A firefighting robot wets itself to survive radiant heat. Water from its inlet passes a small valve, and this head throws it up against a disc that spreads it.

- Datum: the valve's top face, heights upward. The valve has a G1/2 female thread, 14 mm deep.
- The disc's underside lies at 20 mm. It is flat to 50 mm across and droops beyond that to a 78 mm rim. Its bore is 12.5 mm and its hub 19 mm high.
- An M12 dome nut, threaded 14.4 mm deep, holds the disc down.
- About 40 L/min at 0.7 MPa, even all round. Surges to 1.2 MPa.
- The water is strained to 1.5 mm.
- It stands in the open, near fire, and is wet or drying all its life.
- One to a robot, 20 a year.

Flow sets the holes. At 0.7 MPa water leaves at 37 m/s, so eight 2 mm jets (25 mm²) with a coefficient of about 0.7 pass 40 L/min. Grit that gets through the strainer also gets through a 2 mm hole. The 10 mm supply bore has three times their area, so all eight see nearly the same pressure.

The jets rise at 45° from a conical shoulder and strike the disc 19 mm from the axis, on its flat part. The shoulder has the same 45°, so the drill enters square and doesn't wander.

It is turned in one piece from stainless 303, which cuts cleanly and resists rust. Below is a G1/2 thread with a relief, so that the 28 mm body seats on the valve. Above, an 18 mm neck carries the disc at 20 mm, and a 12 mm stem goes on for 30: 19 for the hub and 11 for the dome nut, which takes them without bottoming. The M12 thread is cut 16 long from the tip, so that it runs out inside the hub and the nut can press the disc down.

A plain round body would give a spanner no hold, either to screw the head into the valve or to keep it still while the dome nut is undone. So it has two opposite flats, 24 mm across, milled on the 28 mm body midway between jets, whose mouths they clear by 0.6 mm. They run from the seat up into the shoulder, and leave 1.5 mm of seat outside the thread.

The part in FreeCAD (millimetres):

```python
"""Mist head, drawn at its height in the robot: the valve's top face, the brief's datum, lies at z = 680."""

import FreeCAD as App
import Part
from FreeCAD import Vector

EDGE = 0.5  # broken edge and lead-in
G_HALF = (20.96, 1.814)
VALVE_Z = 645
VALVE_H = 35
MIST_DISC_Z = 700
MIST_DISC_H = 19
MIST_JETS = 8
MIST_JET_D = 2
MIST_HEAD_D = 28
MIST_NECK_D = 18
MIST_SHOULDER = 690
MIST_FLATS = 24  # across the flats, for a spanner

ORIGIN = Vector(0, 0, 0)
AXIS = Vector(0, 0, 1)


def section(corners):
    """Points of a half section given as (diameter, z) or (diameter, z, chamfer) corners."""
    spots, points = [Vector(c[0] / 2, 0, c[1]) for c in corners], []
    for k, (corner, spot) in enumerate(zip(corners, spots)):
        neighbours = (spots[k - 1], spots[(k + 1) % len(spots)]) if len(corner) > 2 else ()
        points += [spot + (other - spot).normalize() * corner[2] for other in neighbours] or [spot]
    return points


def turn(corners):
    """Revolves a half section about the z axis."""
    points = section(corners)
    return Part.Face(Part.makePolygon(points + points[:1])).revolve(ORIGIN, AXIS, 360)


def mist_jets():
    """A drill through the head's shoulder for each jet, which leaves it upward at 45 degrees and strikes the disc."""
    r, z = (MIST_HEAD_D + MIST_NECK_D) / 4, MIST_SHOULDER + (MIST_HEAD_D - MIST_NECK_D) / 4
    direction = Vector(1, 0, 1).normalize()
    jet = Part.makeCylinder(MIST_JET_D / 2, 13, Vector(r, 0, z) - direction * 12, direction)
    return [jet.rotated(ORIGIN, AXIS, 360 * k / MIST_JETS) for k in range(MIST_JETS)]


def make_mist_head():
    seat, thread, shoulder, top = VALVE_Z + VALVE_H, G_HALF[0], MIST_SHOULDER, MIST_DISC_Z + MIST_DISC_H + 11
    neck = shoulder + (MIST_HEAD_D - MIST_NECK_D) / 2
    head = turn([(0, shoulder), (10, shoulder), (10, seat - 12), (thread, seat - 12, 1.2), (thread, seat - 3), (18, seat - 3), (18, seat), (MIST_HEAD_D, seat, EDGE),
                 (MIST_HEAD_D, shoulder), (MIST_NECK_D, neck), (MIST_NECK_D, MIST_DISC_Z), (12, MIST_DISC_Z), (12, top, 1), (0, top)])
    for jet in mist_jets():
        head = head.cut(jet)
    half, high = MIST_HEAD_D / 2, neck - seat
    flat = Part.makeBox(half, 2 * half, high, Vector(MIST_FLATS / 2, -half, seat))
    for k in range(2):  # the spanner's flats, midway between jets
        head = head.cut(flat.rotated(ORIGIN, AXIS, 180 / MIST_JETS + 180 * k))
    return head.removeSplitter()


result = make_mist_head()
Part.show(result)
```
